The foot of a pallet truck's lift cylinder closes a tube of 45 mm bore and 55 mm outside diameter, and swings a few degrees on a 20 mm pin between two lugs 37 mm apart, which end 19 mm above the pin's axis; 200 are made a year. Measured along the cylinder from the pin, the piston comes to rest at 64 mm, and a G 1/4 hose fitting with a sealing edge enters from the side at 31; a beam lies 26 mm below the pin, and the cylinder leans up to 8.5 degrees. Oil works at 100 bar, which puts 15.9 kN on the pin, and the cylinder is proof-tested at 150 bar; the welded joint to the tube must not distort the honed bore where the piston runs.

Eye, end plug and oil port are one piece of S355, which welds well to the tube. It is turned to 55 mm, then milled to 35 mm across two flats, so that the eye has 1 mm each side between the lugs. It ends 20 mm below the pin and clears the beam by about 2 mm at full lean.

A 23 mm hole takes a plain bush 25 mm long, which sees 15,900/(20 x 25) = 32 MPa.

An 18 mm spigot reaches into the tube. It puts the weld that far below the piston's lowest position, where distortion does no harm.

A 23 mm spotface round the port, 3 mm deep, gives the fitting's edge a face to seal on, and clears the corners of its 19 mm hexagon. A plain side flat, just as deep, would run up through the shoulder at 46 mm to which the tube is welded: at its middle only 2 mm of the tube's 5 mm wall would stand on the base, and the seam, which must hold the oil, would have no outer edge to join there. The spotface leaves 3.5 mm of the round below the seam: 2.5 mm at the full 55 mm, then the shoulder's 1 mm chamfer. From the port a 6 mm drilling rises to a shallow 25 mm well, so that oil gets under a seated piston.

The part in CadQuery (millimetres):

```python
"""Cylinder base."""

import math
import cadquery as cq


def tan(degrees):
    return math.tan(math.radians(degrees))


LEAD_IN = 0.5
BARREL_D = 55
BORE = 45
RAM_D = 35
BASE_TOP = 64
BASE_SPIGOT = 18
PORT_X = 24.5
PORT_Z = 31
CYLINDER_PIN_D = 20
PORT_D = 13.157
PORT_FACE_D = 23  # clears the fitting's hexagon, and ends below the seam
BASE_LOW = -20
BASE_FLAT = 21
BASE_WELL = (25, 1)
EDGE = 1


def drilled(d, depth, thread=None, thread_depth=0):
    """What a drill, and a tap after it, take out of a blind hole that runs down from z = 0."""
    mouth = [(thread / 2, 0), (thread / 2, -thread_depth), (d / 2, -thread_depth)] if thread else [(d / 2, 0)]
    return (
        cq.Workplane("XZ")
        .polyline([(0, 0), *mouth, (d / 2, -depth), (0, -depth - d / 2 / tan(59))])
        .close()
        .revolve(360, (0, 0, 0), (0, 1, 0))
    )


barrel_r = BARREL_D / 2
spigot_r = (BORE - 0.1) / 2
shoulder = BASE_TOP - BASE_SPIGOT

base = (
    cq.Workplane("XZ")
    .polyline([
        (0, BASE_LOW),
        (barrel_r - EDGE, BASE_LOW),
        (barrel_r, BASE_LOW + EDGE),
        (barrel_r, shoulder - EDGE),
        (barrel_r - EDGE, shoulder),
        (spigot_r, shoulder),
        (spigot_r, BASE_TOP - EDGE),
        (spigot_r - EDGE, BASE_TOP),
        (0, BASE_TOP),
    ])
    .close()
    .revolve(360, (0, 0, 0), (0, 1, 0))
)

flats = (
    cq.Workplane("XY", origin=(0, 0, BASE_FLAT))
    .rarray(RAM_D + BARREL_D, 1, 2, 1)
    .rect(BARREL_D, 2 * BARREL_D)
    .extrude(-BARREL_D)
)
base = base.cut(flats)

# reamed pin hole, with a lead-in at both ends
half, pin_r = RAM_D / 2, (CYLINDER_PIN_D + 3) / 2
pin_hole = (
    cq.Workplane("XZ")
    .polyline([
        (-half, 0),
        (-half, pin_r + LEAD_IN),
        (-half + LEAD_IN, pin_r),
        (half - LEAD_IN, pin_r),
        (half, pin_r + LEAD_IN),
        (half, 0),
    ])
    .close()
    .revolve(360, (0, 0, 0), (1, 0, 0))
)
base = base.cut(pin_hole)

# the well lets the oil under the seated piston
base = base.cut(drilled(*BASE_WELL).translate((0, 0, BASE_TOP)))
base = base.cut(drilled(6, BASE_TOP - PORT_Z).translate((0, 0, BASE_TOP)))

# the fitting seals on this spotface
spotface = (
    cq.Workplane("YZ", origin=(-PORT_X, 0, PORT_Z))
    .circle(PORT_FACE_D / 2)
    .extrude(-BARREL_D)
)
port = (
    drilled(11.8, PORT_X, PORT_D, 14)
    .rotate((0, 0, 0), (0, 1, 0), -90)
    .translate((-PORT_X, 0, PORT_Z))
)
base = base.cut(spotface).cut(port)

result = base
```
